The three upright limbs of a 500 kVA transformer core need a magnetic path across their ends, top and bottom.

Datum: the middle limb's axis and the yoke's centreline.

- Limbs: at 305 mm pitch. Each is a stepped stack: 140 mm wide over 130 mm of thickness, 120 over 166, and 90 over 194.
- The outer limbs end in 45° mitres with their long edge outward. The middle limb ends in a 90° point on the yoke's centreline.
- Flux: the winding gives 8.88 V a turn at 50 Hz. Keep to 1.7 T.
- Flat clamps press both faces, 194 mm apart. Their 16 mm bolts pass 400 mm from the middle.
- Works in hot oil, without upkeep.
- 600 a year.

Flux must cross from limb to yoke without being squeezed, so the yoke repeats the limbs' three steps exactly. The gross section is 250 cm², about 240 cm² of it steel, and 8.88 / (4.44 × 50 × 0.024) gives 1.67 T.

Grain-oriented steel carries flux well only along its rolling direction. The strips therefore run lengthwise, and the flux turns the corner at a 45° joint instead of crossing the grain in a square one. That shapes the outline: 750 mm long at the outer edge, 470 mm at the inner, with a V notch 70 mm deep for the middle limb's point.

There are no holes, which would narrow the path. The clamp bolts pass outside the ends with 17 mm to spare, and the clamps hold the stack.

Slit strip is sheared to length, notched and stacked. The three widths share one set of cutting angles.

The part in CadQuery (millimetres):

```python
"""Yoke."""

import cadquery as cq

STEPS = [(140, 130), (120, 166), (90, 194)]  # packets: strip width, stack
LIMB_W, STACK = STEPS[0][0], STEPS[-1][1]
LIMB_PITCH = 305
BEAM_L = 850


def packets(outline):
    """A stepped stack of strips that lie along x and are sheared to the outline (x, z)."""
    strips = cq.Workplane("XY")
    for width, stack in STEPS:
        strips = strips.union(cq.Workplane("XY").box(BEAM_L, stack, width))
    sheared = cq.Workplane("XZ").polyline(outline).close().extrude(STACK, both=True)
    return strips.intersect(sheared)


def make_yoke():
    w, x = LIMB_W / 2, LIMB_PITCH
    return packets([(-x - w, -w), (x + w, -w), (x - w, w), (w, w), (0, 0), (-w, w), (w - x, w)])


result = make_yoke()
```
